A water cartridge is plugged into a wall by two push-in tubes. To free it, the user must press in the release rings of both fittings at once while drawing the cartridge out. Design the hand tool for this.

- Tubes: 6.35 mm, level, 84 mm apart. Heights count from their axes.
- Release rings: 10 mm across, round each tube, to be pushed 1 mm toward the wall. Allow 50 N for the pair.
- Each tube is bare for 27 mm in front of its ring, then enters an elbow that rises 7 mm above the axis.
- The top of the cartridge's ribbed lid is 28 mm below the axes.
- The tool is kept on the cartridge, in reach and without pressing the rings. Drips of pure water fall on it.
- 500 a year, one per machine.

Wet storage calls for stainless steel: 1.5 mm 316, laser-cut, bent twice, tumbled and passivated.

The front flange is 104 mm wide and has two slots, 84 mm apart and open below, which drop over the tubes. They are 7 mm wide, so they pass the 6.35 mm tube but bear on the 10 mm ring by 1.5 mm a side. The slots' round ends hang on the tubes.

A 24 mm wide bridge runs back between the elbows, 14 mm above the axes. At its end a thumb tab reaches down to the lid, 28 mm below the axes, which steadies the stored tool. The thumb can push in line with the tubes, so the fork doesn't tip.

At 50 N the bridge bends with 50 x 14.75 / (24 x 1.5² / 6) = 82 MPa, well under the steel's yield.

The part in build123d (millimetres):

```python
"""Release fork."""

from functools import cache
from build123d import *

TUBE, BORE, TUBE_R = QUARTER = 6.35, 4.3, 26  # 1/4 inch PE tube bears a radius of 25
SHEET = 1.5
BEND = 3
LIP = 17
SHORT_LIP = 10
TWIN = 84
CONNECTOR = 18
ELBOW_RISE = 10
FORK, FORK_RISE, FORK_SLOT = (52, 24), 14, 7
Z = Vector(0, 0, 1)
CUT = Mode.SUBTRACT


def flange(start, end, length=LIP, angle=90):
    """A bent edge on a plate that lies on z = 0, to the left of start-end; a positive angle folds up."""
    start, end = Vector(start), Vector(end)
    edge = Face(Wire.make_polygon([start, end, end + Z * SHEET, start + Z * SHEET]))
    hinge = Axis(start + Z * BEND, start - end) if angle > 0 else Axis(start + Z * (SHEET - BEND), end - start)
    way = (end - start).normalized().cross(Z).rotate(hinge.located(Pos(-hinge.position)), abs(angle))
    add([Solid.revolve(edge, abs(angle), hinge), Solid.extrude(edge.rotate(hinge, abs(angle)), way * length)])


def plate(x0, y0, x1, y1, mode=Mode.ADD):
    Polygon((x0, y0), (x1, y0), (x1, y1), (x0, y1), align=None, mode=mode)


TWINS = [(0, side * TWIN / 2) for side in (-1, 1)]


@cache
def make_release_fork():
    """The tool that presses the release rings of both wall fittings at once. It is kept hanging over the cartridge's tubes, with its thumb tab on the lid.

    z = 0 is the bridge's underside, 14 above the tubes' axes; x points toward the wall.
    """
    (length, width), half = FORK, TWIN / 2 + 10
    with BuildPart() as fork:
        with BuildSketch():
            plate(-length, -width / 2, 0, width / 2)
            plate(-SHORT_LIP, -half, 0, half)
            fillet([v for v in vertices() if v.X == -SHORT_LIP], 3)
        extrude(amount=SHEET)
        flange((0, -half), (0, half), FORK_RISE + 5, -90)
        flange((-length, width / 2), (-length, -width / 2), FORK_RISE + ELBOW_RISE + CONNECTOR - SHEET, -90)
        with BuildSketch(Plane.YZ), Locations([(y, TUBE / 2 - FORK_RISE - 10) for _, y in TWINS]):
            SlotOverall(20, FORK_SLOT, rotation=90)
        extrude(amount=BEND, mode=CUT)
    return fork.part


result = make_release_fork()
```
